- Closes a glass bioreactor and carries its fittings. Datum: axis and top face.
- Glass flange: 90 mm bore, 115 mm outside, face 6.8 mm below datum. Seal: silicone ring, 97 x 4.
- Three 6 mm studs at radius 71 (90°, 210°, 330°); nuts stop on the studs' ends, 12 mm above datum, and press the top face, 270 N each.
- Centre: stirrer housing, M22 x 1.5, ring 22 x 2.
- Radius 36: M10 x 1 fittings at 4°, 32°, 157°, 286°; plain 8 mm stems at 226°, 258°; rings 10 x 1.5.
- Radius 32.5, at 72° and 329°: 12 mm electrodes, PG13.5, rings 11 x 2.5 pressed from 10.5 mm depth.
- Radius 34, 120°: exhaust, M16 x 2, ring 9.5 x 1.5 pressed from 11.3 mm depth; its 10 mm spigot stops at 14.5 mm.
- Radius 28.5, 184°: 8 mm gas stem, ring 5.5 x 1.5 in its 5.8 mm groove; its collar, 10 mm across flats, stops at 14 mm.
- Broth vapour at up to 0.5 bar gauge, steam at 121 °C.
- 300 a year.

Vapour and steam call for 316L, turned from bar, milled and electropolished.

The deep seats set the thickness: the exhaust spigot stops at 14.5 mm, so the middle is 16 mm thick. Outside the glass only 6 mm is needed. Stepping the rim down saves 1.1 kg against a plain 16 mm disc. The thick part becomes an 88 mm boss, 1 mm clear of the bore all round.

Every static ring gets 20% squeeze. The rim's underside stands 0.8 mm above the glass, so a 2.4 mm groove leaves 3.2 mm for the 4 mm cord. The small seats are 1.2 mm deep for 1.5 mm cord, and the electrode wells 12.5 mm deep.

The groove leaves 3.6 mm of steel. Averaged round its inner edge, bending there is at most 6 x 810 x 22 / (308 x 3.6²) = 27 MPa, a small load for the steel.

Open slots, 6.6 mm wide, let the rim drop over the studs, which centre it. A pocket in the underside holds the gas stem's flats.

CAD program (FreeCAD, mm):

```python
"""Lid."""

import math

import FreeCAD as App
import Part
from FreeCAD import Vector

STUD_R = 71
STUD_ANGLES = (90, 210, 330)
LID_D, LID_RIM, LID_T, LID_BOSS, LID_SLOT = 160, 6, 16, 88, 6.6
# The (radius, z) corners of the turned outline, with its chamfers.
LID = [
    (0, -LID_T),
    (LID_BOSS / 2 - 1, -LID_T),
    (LID_BOSS / 2, -LID_T + 1),
    (LID_BOSS / 2, -LID_RIM),
    (LID_D / 2 - 0.5, -LID_RIM),
    (LID_D / 2, -LID_RIM + 0.5),
    (LID_D / 2, -1),
    (LID_D / 2 - 1, 0),
    (0, 0),
]
LID_RING, LID_GROOVE_W, LID_GROOVE_H = (98, 4), 5.2, 2.4  # silicone of 50 Shore A: 20% squeeze, 350 N, with the nuts at their stops
PORTS = {"level": (36, 32), "pH": (32.5, 72), "condenser": (34, 120), "harvest": (36, 157), "sparger": (28.5, 184),
         "feed 1": (36, 226), "feed 2": (36, 258), "temperature": (36, 286), "oxygen": (32.5, 329), "baffle": (36, 4)}
FEED_PORTS, TAPPED_PORTS = ("feed 1", "feed 2"), ("harvest", "level", "temperature", "baffle")
FEED_PORT_HOLE = 8.4
PORT_THREAD = (10, 1)
PORT_SEAT = (14, 1.2)
HUB_THREAD = (22, 1.5)
HUB_SEAT = (27.4, 1.6)
PG = (20.4, 1.41)
PG_HOLE = 12.4
VENT = (16, 2)
VENT_LEDGE = 14.5
WELL_DEPTH, PG_TAP, VENT_TAP = 12.5, 10.3, 9.5  # bottoming taps; their lead of one and a half pitches lies below the mates' threads
SPARGER_HOLE = 8.2
SPARGER_LEAD_IN = 0.5
STEM_POCKET = (13, 10.1, 2.5)
STEM_POCKET_H = 2
STEM_SEAT = STEM_POCKET_H - LID_T
GAS_D = 10
GAS_WALL = 1.5
GAS_BORE, GAS_HOLE = GAS_D - 2 * GAS_WALL, GAS_D + 0.2
Z = Vector(0, 0, 1)


def polar(r, angle):
    return Vector(r * math.cos(math.radians(angle)), r * math.sin(math.radians(angle)), 0)


def port(name):
    return polar(*PORTS[name])


def hole(at, d, depth=LID_T + 1):
    """A drill of diameter d, down from the top of the lid; right through unless a depth is given."""
    return Part.makeCylinder(d / 2, depth + 1, at - Z * depth)


def stem_pocket():
    length, width, radius = STEM_POCKET
    corner = port("sparger") - Vector(length / 2, width / 2, LID_T)
    pocket = Part.makeBox(length, width, STEM_POCKET_H, corner)
    return pocket.makeFillet(radius, [e for e in pocket.Edges if e.BoundBox.ZLength > STEM_POCKET_H / 2])


# The outline stands in the YZ plane, so that the seam of the rim falls in a stud slot.
outline = [Vector(0, r, z) for r, z in LID]
lid = Part.Face(Part.makePolygon(outline + outline[:1])).revolve(Vector(0, 0, 0), Z, 360)

groove_base = Vector(0, 0, -LID_RIM)
groove = Part.makeCylinder(LID_RING[0] / 2 + LID_GROOVE_W - (LID_GROOVE_W - LID_RING[1]), LID_GROOVE_H, groove_base) \
    if False else Part.makeCylinder(LID_RING[0] / 2 + LID_GROOVE_W, LID_GROOVE_H, groove_base)
groove = groove.cut(Part.makeCylinder(LID_RING[0] / 2, LID_GROOVE_H, groove_base))
lid = lid.cut(groove)

slot = Part.makeBox(LID_D - 2 * STUD_R, LID_SLOT, LID_RIM, Vector(STUD_R, -LID_SLOT / 2, -LID_RIM))
slot = slot.fuse(Part.makeCylinder(LID_SLOT / 2, LID_RIM, Vector(STUD_R, 0, -LID_RIM)))
for angle in STUD_ANGLES:
    lid = lid.cut(slot.rotated(Vector(0, 0, 0), Z, angle))

holes = [hole(Vector(0, 0, 0), HUB_THREAD[0]), hole(Vector(0, 0, 0), *HUB_SEAT)]
for name in TAPPED_PORTS:
    holes += [hole(port(name), PORT_THREAD[0]), hole(port(name), *PORT_SEAT)]
for name in FEED_PORTS:
    holes += [hole(port(name), FEED_PORT_HOLE), hole(port(name), *PORT_SEAT)]
for name in ("pH", "oxygen"):
    holes += [hole(port(name), PG_HOLE), hole(port(name), 19, WELL_DEPTH), hole(port(name), PG[0], PG_TAP)]
holes += [
    hole(port("condenser"), GAS_BORE),
    hole(port("condenser"), GAS_HOLE, VENT_LEDGE),
    hole(port("condenser"), VENT[0] - VENT[1], WELL_DEPTH),
    hole(port("condenser"), VENT[0], VENT_TAP),
]
for tool in holes:
    lid = lid.cut(tool)

lid = lid.cut(stem_pocket())
lid = lid.cut(hole(port("sparger"), SPARGER_HOLE))
lid = lid.cut(Part.makeCone(SPARGER_HOLE / 2 + SPARGER_LEAD_IN, SPARGER_HOLE / 2, SPARGER_LEAD_IN,
                            port("sparger") + Z * STEM_SEAT))

result = lid.removeSplitter()
Part.show(result)
```
